Front end of an 80 mm servo motor: it bolts to a gearbox and carries the front bearing. Datum: mounting face and shaft axis, with depths toward the motor.

- Gearbox: 80 mm square face, four M6 on a 90 mm circle, pilot 70 mm h7, 3 mm high.
- Housing: joint face at 10 mm, bore 73 mm, with a 1 mm O-ring at its mouth.
- Four M4 cap screws along the motor, at (-22.3, 35.3) mm and every 90° from there. Heads stay below the mounting face.
- Dowel 2.5 mm at (-23.3, -32.8), standing 4 mm out of the housing.
- Bearing 42 mm outside, from 4.5 to 16.5 mm. It slides, must not creep round, and is pushed by a wave spring 1.5 mm high.
- Lip seal 32 x 5 mm in front of the spring; shaft 20 mm.
- Loads: 542 N radially at the bearing, 7.2 N m.
- Sealed to IP65, about 105 °C.
- 20,000 a year.

The flange has to line up three round fits, pilot, housing and bearing, inside a square plate. At 20,000 a year I die cast it in A380, paint it, then turn and drill the fits.

The 42.01 mm bearing seat and the 72.96 mm spigot are turned in one chucking, so the rotor's centring doesn't depend on reclamping. The seat has a recess 1.5 mm wide for an O-ring, which grips the sliding bearing against creep. The pilot is undercut at its root, so the gearbox seats on the flat face.

Notches 5.5 mm deep sink the 4 mm screw heads 1.5 mm below the face, and leave 4.5 mm of metal under them.

A solid boss and rim would be heavy and cast badly. Pockets are cored round the 48.4 mm boss down to a 4 mm floor, between eight ribs 2.4 mm thick at their tops. The ribs stiffen the boss against the bearing's 542 N.

CAD program (FreeCAD, mm):

```python
"""Front flange."""

import math
import FreeCAD as App
import Part
from FreeCAD import Vector

FRAME = 80
FLANGE_T = 10
TIE_X = -22.3
TIE_Y = 35.3
DRAFT, CORE_DRAFT, STOCK, ROOT_R = 1.7, 3, 0.4, 0.6
M4_CLEAR = 4.5
SPIGOT_L = 4.5
SPIGOT_PLAY = 0.04
LEAD_IN = 0.4
GLAND_W = 1.5
GLAND_DEPTH = 0.8
DOWEL = (-23.3, -32.8)
DOWEL_L = 8
DOWEL_CLEAR = 2.7
FLANGE_CORNER = 7.5
PILOT_D, PILOT_H, PILOT_EDGE = 70, 3, 0.4
UNDERCUT_W, UNDERCUT_DEPTH = 1, 0.25
MOUNT_PCD, MOUNT_HOLE, MOUNT_CHAMFER = 90, 6.6, 0.25  # for four M6 screws
NOTCH_W, NOTCH_DEPTH, NOTCH_BLEND = 10.5, 5.5, 1
SHAFT_HOLE = 22.5
FRONT_BOSS_D, FRONT_BOSS_END, FRONT_SPIGOT_BORE = 48.4, 15, 69
FLANGE_RIBS, FLANGE_RIB_T, FLANGE_RIB_TOP, FLANGE_POCKET_R, FLANGE_FLOOR = 8, 2.4, 13, 33.8, 1
CORNER_CORES = [((22.5, 34.3), 2.2, 6.5), ((17.2, 35.8), 1.4, 5.6), ((-16.2, 36.1), 1.3, 3.5)]  # place, radius, depth
SEAL_D = 32
SEAL_Z = -1.5
WAVE_Z = 3
SEAT_RING_Z = 7
FRONT_BORE = 73
FRONT_BEARING = (20, 42, 12, 27)
SEAT_PLAY = 0.01
AXIS = Vector(0, 0, 1)


def polar(radius, angle):
    return radius * math.cos(math.radians(angle)), radius * math.sin(math.radians(angle))


def pinwheel(x, y):
    return [(x, y), (-y, x), (-x, -y), (y, -x)]


TIES = pinwheel(TIE_X, TIE_Y)
MOUNTS = [polar(MOUNT_PCD / 2, 45 + 90 * k) for k in range(4)]


def line(a, b):
    return Part.LineSegment(a, b).toShape()


def arc(a, b, c):
    return Part.Arc(a, b, c).toShape()


def outline(points, z=None):
    """A wire through corners (u, v), or (u, v, radius) where the corner is round; upright in XZ, or level at z."""
    corners = [Vector(p[0], 0, p[1]) if z is None else Vector(p[0], p[1], z) for p in points]
    count = len(points)
    edges, starts, ends = [], [], []
    for i, corner in enumerate(corners):
        if len(points[i]) == 2:
            starts.append(corner)
            ends.append(corner)
            continue
        radius = points[i][2]
        before = (corners[i - 1] - corner).normalize()
        after = (corners[(i + 1) % count] - corner).normalize()
        half = before.getAngle(after) / 2
        starts.append(corner + before * (radius / math.tan(half)))
        ends.append(corner + after * (radius / math.tan(half)))
        middle = corner + (before + after).normalize() * (radius / math.sin(half) - radius)
        edges.append((i, middle))
    middles = dict(edges)
    edges = []
    for i in range(count):
        if i in middles:
            edges.append(arc(starts[i], middles[i], ends[i]))
        edges.append(line(ends[i], starts[(i + 1) % count]))
    return Part.Wire(edges)


def turned(points):
    """A solid of revolution about Z."""
    return Part.Face(outline(points)).revolve(Vector(0, 0, 0), AXIS, 360)


def sector_outline(inner, outer, rib, radius, inset, z):
    """Outline of the pocket on the X axis, drawn in by the draft."""
    side = 180 / FLANGE_RIBS

    def corner(centre_r, arc_r, turn):
        angle = side - math.degrees(math.asin((rib / 2 + radius) / centre_r))
        cx, cy = polar(centre_r, angle)
        points = [polar(arc_r, angle)]
        for way in ((angle + turn + side + 90) / 2, side + 90):
            dx, dy = polar(radius - inset, way)
            points.append((cx + dx, cy + dy))
        return points

    half = corner(inner + radius, inner + inset, 180) + corner(outer - radius, outer - inset, 0)[::-1]
    a, b, c, d, e, f = [Vector(x, y, z) for x, y in half]
    a2, b2, c2, d2, e2, f2 = [Vector(x, -y, z) for x, y in half]
    return Part.Wire([arc(a2, Vector(inner + inset, 0, z), a), arc(a, b, c), line(c, d), arc(d, e, f),
                      arc(f, Vector(outer - inset, 0, z), f2), arc(f2, e2, d2), line(d2, c2), arc(c2, b2, a2)])


def sector_pockets(inner, outer, rib):
    """Cored pockets between radial ribs."""
    inset = (FLANGE_RIB_TOP - FLANGE_FLOOR) * math.tan(math.radians(CORE_DRAFT))
    pocket = Part.makeLoft([sector_outline(inner, outer, rib, 2, 0, FLANGE_RIB_TOP),
                            sector_outline(inner, outer, rib, 2, inset, FLANGE_FLOOR)], True, True)
    pocket = pocket.makeFillet(1, [e for e in pocket.Edges if abs(e.CenterOfMass.z - FLANGE_FLOOR) < 0.1])
    return [pocket.rotated(Vector(0, 0, 0), AXIS, 360 / FLANGE_RIBS * k) for k in range(FLANGE_RIBS)]


def spigot_cut(diameter, face, tip):
    """What the lathe takes off round a spigot: joint face, plain seat and lead-in."""
    r, way = (diameter - SPIGOT_PLAY) / 2, math.copysign(1, tip - face)
    return [(FRAME, face), (r, face), (r, tip - way * LEAD_IN), (r - LEAD_IN - 1, tip + way), (FRAME, tip + way)]


FRONT_SEAT = FRONT_BEARING[1] + SEAT_PLAY
FLANGE_BORE = [(FRONT_SEAT / 2 + LEAD_IN, FRONT_BOSS_END), (FRONT_SEAT / 2, FRONT_BOSS_END - LEAD_IN), (FRONT_SEAT / 2, WAVE_Z), (SEAL_D / 2 + LEAD_IN, WAVE_Z),
               (SEAL_D / 2, WAVE_Z - LEAD_IN), (SEAL_D / 2, SEAL_Z), (SHAFT_HOLE / 2, SEAL_Z), (SHAFT_HOLE / 2, -PILOT_H - 1)]
SEAT_RING_ROOT = FRONT_BEARING[1] + 2 * GLAND_DEPTH
DOWEL_DEPTH = DOWEL_L / 2 + 1
PILOT_CUT = [(PILOT_D / 2 - PILOT_EDGE - 1, -PILOT_H - 1), (PILOT_D / 2, PILOT_EDGE - PILOT_H), (PILOT_D / 2, -UNDERCUT_W),
             (PILOT_D / 2 - UNDERCUT_DEPTH, UNDERCUT_DEPTH - UNDERCUT_W), (PILOT_D / 2 - UNDERCUT_DEPTH, 0), (FRAME, 0)]


def notch_outline(inset, z):
    """Outline of a notch, drawn in by the draft."""
    half, centre, mouth = NOTCH_W / 2 - inset, TIE_Y - 0.3, FRAME / 2 - NOTCH_BLEND
    slope = math.atan2(2.2, 3)
    blend_x = NOTCH_W / 2 + NOTCH_BLEND
    blend_y = mouth - NOTCH_BLEND * math.tan((math.pi / 2 - slope) / 2)
    side = [(half, centre)]
    for angle in (math.pi, (slope + 1.5 * math.pi) / 2, slope + math.pi / 2):
        side.append((blend_x + (NOTCH_BLEND + inset) * math.cos(angle), blend_y + (NOTCH_BLEND + inset) * math.sin(angle)))
    side += [(half + 3, mouth + 2.2 + inset * (1 / math.cos(slope) - math.tan(slope))), (half + 3, mouth + 4 - inset)]
    a, b, c, d, e, f = [Vector(TIE_X + x, y, z) for x, y in side]
    a2, b2, c2, d2, e2, f2 = [Vector(TIE_X - x, y, z) for x, y in side]
    return Part.Wire([arc(a2, Vector(TIE_X, centre - half, z), a), line(a, b), arc(b, c, d), line(d, e), line(e, f),
                      line(f, f2), line(f2, e2), line(e2, d2), arc(d2, c2, b2), line(b2, a2)])


def tie_notch():
    """Round the head of a tie screw, and blended into the flange's edge."""
    inset = (NOTCH_DEPTH + STOCK) * math.tan(math.radians(CORE_DRAFT))
    notch = Part.makeLoft([notch_outline(0, -STOCK), notch_outline(inset, NOTCH_DEPTH)], True, True)
    return notch.makeFillet(ROOT_R, [e for e in notch.Edges if abs(e.CenterOfMass.z - NOTCH_DEPTH) < 0.01])


def flange_casting():
    """The flange as it leaves the die, which parts at its rear face."""
    parting, rim, seat, boss = FLANGE_T + STOCK, FLANGE_T + SPIGOT_L, FRONT_BEARING[1] / 2 - STOCK, FRONT_BOSS_D / 2
    pilot, spigot, inside = PILOT_D / 2 + STOCK, FRONT_BORE / 2 + STOCK, FRONT_SPIGOT_BORE / 2
    inset = (parting + STOCK) * math.tan(math.radians(DRAFT))
    plate = Part.makeLoft([outline([(x, y, FLANGE_CORNER - d) for x, y in pinwheel(FRAME / 2 - d, FRAME / 2 - d)], z)
                           for d, z in ((0, parting), (inset, -STOCK))], True, True)
    body = turned([(0, -PILOT_H), (pilot, -PILOT_H), (pilot + 0.1, -STOCK, ROOT_R), (pilot + 0.9, -STOCK), (spigot + 1, parting), (spigot + 0.2, parting, ROOT_R),
                   (spigot, rim), (inside, rim), (inside - 0.15, FLANGE_RIB_TOP, 0.4), (boss, FLANGE_RIB_TOP, ROOT_R), (boss - 0.2, FRONT_BOSS_END), (0, FRONT_BOSS_END)])
    casting = plate.fuse(body).removeSplitter()
    casting = casting.cut(turned([(0, SEAL_Z + STOCK), (SEAL_D / 2 - 2 * STOCK, SEAL_Z + STOCK, 1), (SEAL_D / 2 - STOCK, WAVE_Z + STOCK), (seat - 0.6, WAVE_Z + STOCK, 1),
                                  (seat + 0.05, FRONT_BOSS_END + 1), (0, FRONT_BOSS_END + 1)]))
    # Ribbed pockets round the bearing boss
    for pocket in sector_pockets(boss + 0.7, FLANGE_POCKET_R, FLANGE_RIB_T):
        casting = casting.cut(pocket)
    # Notches for the heads of the tie screws
    notch = tie_notch()
    for k in range(4):
        casting = casting.cut(notch.rotated(Vector(0, 0, 0), AXIS, 90 * k))
    # Cored holes under the housing thin the corners; one of them is smaller, and is drilled out for the dowel
    cores = [(place, radius, depth) for first, radius, depth in CORNER_CORES for place in pinwheel(*first) if math.dist(place, DOWEL) > radius + DOWEL_CLEAR / 2]
    for (x, y), radius, depth in [*cores, (DOWEL, DOWEL_CLEAR / 2 - 0.1, DOWEL_DEPTH + STOCK)]:
        casting = casting.cut(Part.makeCone(radius - 0.4, radius, depth, Vector(x, y, parting - depth)))
    for x, y in MOUNTS:
        casting = casting.cut(Part.makeCone(MOUNT_HOLE / 2 - 0.25, MOUNT_HOLE / 2 - 0.8, parting + STOCK, Vector(x, y, -STOCK)))
    return casting


flange = flange_casting()
flange = flange.cut(turned(spigot_cut(FRONT_BORE, FLANGE_T, FLANGE_T + SPIGOT_L)))
flange = flange.cut(turned([(0, FRONT_BOSS_END), *FLANGE_BORE, (0, -PILOT_H - 1)]))
flange = flange.cut(turned([*PILOT_CUT, (FRAME, -PILOT_H - 1)]))
flange = flange.cut(Part.makeCylinder(SEAT_RING_ROOT / 2, GLAND_W, Vector(0, 0, SEAT_RING_Z)))
flange = flange.cut(Part.makeCylinder(DOWEL_CLEAR / 2, DOWEL_DEPTH, Vector(*DOWEL, FLANGE_T - DOWEL_DEPTH)))
for x, y in TIES:
    flange = flange.cut(Part.makeCylinder(M4_CLEAR / 2, FLANGE_T, Vector(x, y, 0)))
for x, y in MOUNTS:
    flange = flange.cut(Part.makeCylinder(MOUNT_HOLE / 2, FLANGE_T, Vector(x, y, 0)))
    flange = flange.cut(Part.makeCone(MOUNT_HOLE / 2 + MOUNT_CHAMFER, MOUNT_HOLE / 2, MOUNT_CHAMFER, Vector(x, y, 0)))

result = flange.removeSplitter()
Part.show(result)
```
